Each wheel of a patrol robot has a deep alloy rim that is open toward the chassis, where dirt and litter collect. We need a cover for that open back, 40 a year. It sits on the rim's flat inner lip, a ring from 195 to 222 mm in diameter, and turns with the wheel at up to 94 rpm. A fixed bearing housing, 76 mm in diameter, passes through its middle, and whenever the wheel is fitted or removed the cover has to pass over a 130 mm hub on the same axis. Inboard of the lip, 50 mm are free. It carries no load but spray, grit and its own weight.

With no load to carry, the cover only has to be light, flat and proof against water. ABS sheet 2 mm thick does that, and a laser cuts it without a tool.

It is a flat ring. The outside is 222 mm, equal to the rim's lip, so nothing stands out. The lip gives a land 13.5 mm wide all round, enough to glue the ring on without drilling the rim. The hole is 134 mm and clears the 130 mm hub by 2 mm all round, so the wheel comes off with its cover in place.

That hole leaves an open ring 29 mm wide round the fixed housing. The shield therefore keeps out most dirt but doesn't seal. A smaller hole would have to be split to pass the hub.

CAD program (OpenSCAD, mm):

```openscad
// Rim shield. z runs outward along the wheel's axle from the robot's middle; the rim's lip is at z = 304.

$fn = 256;

SHIELD_T = 2;
TRACK = 748;
BEAD_W = 124;
LIP_D = 222;
HUB_D = 130;

eps = 0.01;

lip = (TRACK - BEAD_W) / 2 - 8;

translate([0, 0, lip - SHIELD_T])
    difference() {
        cylinder(d = LIP_D, h = SHIELD_T);
        translate([0, 0, -eps])
            cylinder(d = HUB_D + 4, h = SHIELD_T + 2 * eps);
    }
```
